Two steel plates, each 2 mm thick, form the frame of a switch mechanism. Four of these parts hold them 23 mm apart for life; nobody will open the frame again. At 30,000 switches that is 120,000 a year. The plates will be pierced to suit.

Two of the four are also end stops, 24 mm from the shaft's axis, and the parts that hit them expect a round surface 4 mm from the centreline. A spring-driven cam strikes 14.5 mm above the lower plate, 16,000 times in all. The handle's stop plate bears 2.2 mm below the upper plate. If someone forces the handle with 30 N m, it pushes with 30 / 0.0237 = 1,270 N.

Outside the frame there is little room: 1.8 mm below the lower plate, in recesses 8.5 mm wide, and 2 mm above the upper one.

One version should serve all four places.

The frame is closed for good, so riveting is the simplest joint: no thread to loosen under the cam's blows. The post is cold headed from C10C, which is soft enough for its ends to be riveted over.

The body is 8 mm in diameter, which puts the stop surface 4 mm from the centreline, and 23 mm long between its shoulders. These shoulders set the plate distance, whatever the riveting force.

Both tails are 5 mm thick, leaving a ring 1.5 mm wide for the plate to rest on. The forced handle pushes close to the upper plate, so that tail takes 1,270 × 20.8 / 23 = 1,150 N. Over 19.6 mm² this is 59 MPa in shear. The body bends with 1,270 × 20.8 × 2.2 / 23 = 2,530 N mm, or 50 MPa.

The closed heads are 7.5 mm wide and 1.5 mm high and fit the room outside both plates. Both ends are alike, so the post cannot be put in upside down.

The model, in CadQuery:

```python
"""Frame post."""

import cadquery as cq

SIDES = (-1, 1)
PLATE_T = 2
PLATE_GAP = 23
POST_D = 8
POST_TAIL = 5

d = POST_D
length = PLATE_GAP
tail = POST_TAIL
grips = (PLATE_T, PLATE_T)

rivet = cq.Workplane("XY").circle(d / 2).extrude(length)
for z, way, grip in zip((0, length), SIDES, grips):
    if grip:
        shank = cq.Workplane("XY", origin=(0, 0, z)).circle(tail / 2).extrude(way * grip)
        head = (
            cq.Workplane("XY", origin=(0, 0, z + way * grip))
            .circle(1.5 * tail / 2)
            .extrude(way * 0.3 * tail)
        )
        rivet = rivet.union(shank).union(head)

result = rivet
```
